A double-acting air piston needs a seal that works in both directions and also keeps metal off metal.

- Bore: 40 mm, anodised aluminium.
- Core: aluminium, 32 mm across and 10 mm high, with a rib at mid-height, 35.2 mm across and 3 mm wide. The seal is fixed to it for good.
- Pressure 0.3 to 0.8 MPa on either side in turn, proof 1.2 MPa.
- Stroke 61.6 mm at 62 mm/s, in greased, filtered air.
- Friction must stay low: the clamp has under 100 N to spare at the end of its stroke.
- The front cover comes within 0.5 mm of the core's face, and the seal must not touch it.
- One for each clamp, 3,000 a year.

Pressure changes sides at every stroke, so the seal has two lips, back to back. Each opens toward its own end, and the air itself presses it outward. That allows a light fit: the lips stand only 0.4 mm proud of the bore's radius, which keeps friction down at low pressure.

Between them the waist is 0.2 mm clear of the bore, so only the lips rub. A groove 1.7 mm deep behind each lip lets it bend.

Nitrile rubber suits greased air. It is pressed and cured directly on the core, which is first blasted and coated with a bonding agent where the rubber sits, as nitrile doesn't bond to bare aluminium. It also closes round the rib from both sides, so it cannot slide off. The mould parts at the waist, where a flash line touches nothing. The rubber ends 0.5 mm short of the core's faces, which leaves 1 mm to the front cover.

The model, in CadQuery:

```python
"""Piston seal. Two lips, back to back, moulded round the core's rib."""

import cadquery as cq

BORE_D = 40
CORE_D = 32
CORE_H = 10
CORE_RIB = (35.2, 3)


def revolved(profile):
    """A solid about z from its half section (radius, z)."""
    return cq.Workplane("XZ").polyline(profile).close().revolve(360, (0, 0, 0), (0, 1, 0))


LIP_R, WAIST_R, SEAL_INSET = BORE_D / 2 + 0.4, BORE_D / 2 - 0.2, 0.5  # the piston's lips stand 0.4 proud of the bore

r, rib, low = CORE_D / 2, CORE_RIB[0] / 2, (CORE_H - CORE_RIB[1]) / 2
lower = [(rib, low), (r, low), (r, SEAL_INSET), (17.6, SEAL_INSET), (17.9, 2.2), (18.7, 2.2), (19.2, SEAL_INSET), (LIP_R - 0.15, SEAL_INSET), (LIP_R, 1), (WAIST_R, low)]
seal = revolved(lower + [(x, CORE_H - z) for x, z in lower[::-1]])

result = seal
```
